At each end of a stator tooth, the coil's end turns must be kept off the iron and the coil held central lengthwise. Design the piece that does this: 24 a motor, 48,000 a year.

Measure heights from the tooth's end face, and radii from the motor's axis. The tooth is 17 mm wide. Its end face has two holes, 3.0 mm across and 4 deep, on its centreline at radii 60.5 and 86.5. A 0.35 mm film liner covers each flank and stands 4 mm out. The liners are laid round the finished coil's sides first, and come with it over the tooth's root, after this piece is in place; their ends must pass it. The coil's eye is 18 mm wide, its end turns begin 9.15 mm up, and its inside corners have a radius of about 5.1 mm. It fills radii 60 to 87.2. The rotor turns at radius 56.5, and the yoke begins at 89.4.

Expect 120 °C at the winding, class F, and resin impregnation. The coil is wound elsewhere, so there is no winding pull.

PPS with 40% glass withstands class F heat and the impregnating resin, and at 48,000 a year it is injection-moulded.

The foot is 16.9 mm wide and 4.5 mm high, so it stands between the two liners and just clears their 4 mm ends. Above it the crown widens to 17.7 mm, flush with the liners' outer faces, and covers their cut edges. Its top is at 9.0 mm, which leaves 0.15 mm to the coil there and at each side. The crown's corners have a 5 mm radius, so the wire bends round plastic and never meets an iron edge.

A length of 31 mm, from radius 58 to 89, supports the whole coil and stays clear of rotor and yoke. Two pegs, 2.9 mm across and 3 mm long, locate it in the tooth's holes. The inside is cored to walls of about 2 mm, with a solid boss over each peg, and 1° of draft lets it leave the mould.

The model, in build123d:

```python
"""End insulator. Pegged to each end of a tooth; it centres coil and liners lengthwise, and keeps the end turns off the iron's edges.

The origin lies on the tooth's end face, at radius 73.5 from the motor's axis; y runs outward along the radius, and z away from the tooth.
"""

import math
from build123d import *

LEAD_IN, BLEND = 0.5, 0.8
TOOTH_W = 17
LINER_T = 0.35
CUFF = 4
INSULATOR_L = 31
INSULATOR_WALL = 2
INSULATOR_FOOT, INSULATOR_PLAY, INSULATOR_DRAFT = CUFF + 0.5, 0.1, 1  # its foot stands between two cuffs
PEG_D = 2.9
PEG_L = 3
PEG_PITCH = 26
PEG_HOLE = 3
CROWN_R = 5  # the corners of an end insulator's crown, which the end turns follow
CROWN_FLAT = TOOTH_W + 2 * LINER_T - 2 * CROWN_R
UP = (Align.CENTER, Align.CENTER, Align.MIN)


def slope(degrees, length):
    return length * math.tan(math.radians(degrees))


PEGS = [(0, PEG_PITCH / 2), (0, -PEG_PITCH / 2)]
INSULATOR_H = CUFF + CROWN_R


def insulator_outside():
    """The foot stands on z = 0; the rounded crown is flush with the liners, and laps over their ends."""
    with BuildPart() as body:
        with BuildSketch(Plane.XY.offset(INSULATOR_FOOT)):
            Rectangle(CROWN_FLAT + 2 * CROWN_R, INSULATOR_L)
        extrude(amount=CROWN_R, taper=INSULATOR_DRAFT)
        with BuildSketch(Plane.XZ):
            with Locations((0, CUFF)):
                SlotCenterToCenter(CROWN_FLAT, 2 * CROWN_R)
        extrude(amount=INSULATOR_L, both=True, mode=Mode.INTERSECT)
        chamfer(body.edges().filter_by(GeomType.LINE, reverse=True), LEAD_IN)
        with BuildSketch(Plane.XY.offset(INSULATOR_FOOT)):
            RectangleRounded(TOOTH_W - INSULATOR_PLAY, INSULATOR_L, BLEND)
        extrude(amount=-INSULATOR_FOOT, taper=INSULATOR_DRAFT)
    return body.part


def insulator_hollow():
    """Cored from below, with a boss at each end for a peg."""
    with BuildPart() as hollow:
        with BuildSketch():
            RectangleRounded(TOOTH_W - 2 * INSULATOR_WALL, INSULATOR_L - 2 * INSULATOR_WALL, BLEND)
        extrude(amount=INSULATOR_H, taper=INSULATOR_DRAFT)
        with BuildSketch(Plane.XZ):
            RectangleRounded(CROWN_FLAT + 2 * (CROWN_R - INSULATOR_WALL), 2 * (INSULATOR_H - INSULATOR_WALL), CROWN_R - INSULATOR_WALL)
        extrude(amount=INSULATOR_L, both=True, mode=Mode.INTERSECT)
        with Locations(*PEGS):
            Cone(PEG_HOLE / 2, PEG_HOLE / 2 + slope(INSULATOR_DRAFT, INSULATOR_H), INSULATOR_H, align=UP, mode=Mode.SUBTRACT)
    return hollow.part


with BuildPart() as insulator:
    add(insulator_outside())
    add(insulator_hollow(), mode=Mode.SUBTRACT)
    with BuildSketch():
        with Locations(*PEGS):
            Circle(PEG_D / 2)
    extrude(amount=-PEG_L, taper=INSULATOR_DRAFT)
    chamfer(insulator.edges().group_by(Axis.Z)[0], LEAD_IN)

result = insulator.part
```
